Datum: the underside of a steel deck 1 mm thick, with z upwards on the gear's axis; mm.

- Advances a receipt printer's ribbon a little at each text line, by turning the roller in a cassette on the deck, anticlockwise seen from above.
- It turns in a 5.1 hole in the deck and is kept there by a retaining ring for a 4 mm groove, 0.7 thick.
- The cassette's roller has a slot 4.6 × 1.7, from z 3.4 to 8.5.
- A sprung pawl, 4 high, works from z −5.2 to −1.2. It moves 6 along a line 9.5 from the axis, from 4.9 before the nearest point to 1.1 past it.
- A backstop holds the wheel 5.5° short of the furthest push.
- Room below the deck: 6.8 deep, radius 12.
- Ribbon ink and dust, no oiling. 30,000 a year.

One piece has to be ratchet wheel, bearing and driver. Acetal suits all three: it slides on the steel deck without oil, and it moulds to shape.

The pawl sweeps atan(4.9/9.5) + atan(1.1/9.5) = 34°. Sixteen teeth need 22.5°, plus 5.5° past the backstop, and leave 6° for dropping in behind the next tooth. With twelve teeth, 30 + 5.5° would already be too much.

The teeth run from radius 9.8 to 11.5 and from z −6 to −0.3, taller than the pawl on both sides. The wheel is hollowed from below to a wall of about 1.6 mm, close to its 1.7 mm web, so that it cools evenly.

Above it, a 4.9 mm journal passes through the deck, with a groove for the ring; side jaws in the mould form that groove. The blade on top, 4.3 × 1.5 mm, enters the roller's slot with at least 0.2 mm to spare and tapers slightly to find it.

The part in OpenSCAD (millimetres):

```openscad
// Ribbon gear.

$fn = 96;

RING_D = 4;
RING_W = 0.75;
RIBBON_R = [9.8, 11.5];
RIBBON_TEETH = 16;
DECK_T = 1;

eps = 0.01;

function polar(r, angle) = [r * cos(angle), r * sin(angle)];

// They are driven anticlockwise, and are so many degrees wide at tip and root.
module ratchet_teeth(count, radii, tip, root, z0, z1) {
    points = [
        for (k = [0 : count - 1], p = [[0, 0], [1, 0], [1, tip], [0, root]])
            polar(radii[p[0]], 360 * k / count + p[1])
    ];
    translate([0, 0, z0])
        linear_extrude(z1 - z0)
            polygon(points);
}

module disc(d, z0, z1) {
    translate([0, 0, z0])
        cylinder(d = d, h = z1 - z0);
}

module recess() {
    translate([0, 0, -6 - eps])
        cylinder(r1 = 16.4 / 2, r2 = 16.4 / 2 - 4 * tan(1), h = 4 + eps);
}

// blade that turns the cassette's roller
module blade() {
    size = [4.3, 1.5];
    inset = 2 * 5 * tan(1);
    translate([0, 0, 3 - eps])
        linear_extrude(5 + eps, scale = [1 - inset / size[0], 1 - inset / size[1]])
            square(size, center = true);
}

module gear() {
    difference() {
        ratchet_teeth(RIBBON_TEETH, RIBBON_R, 2, 21, -6, -0.3);
        recess();
    }
    disc(8, -0.3 - eps, -0.1);
    disc(4.9, -0.1 - eps, DECK_T + 0.1);
    disc(RING_D, DECK_T + 0.1 - eps, DECK_T + 0.1 + RING_W + eps);
    disc(4.9, DECK_T + 0.1 + RING_W, 3);
    blade();
}

gear();
```
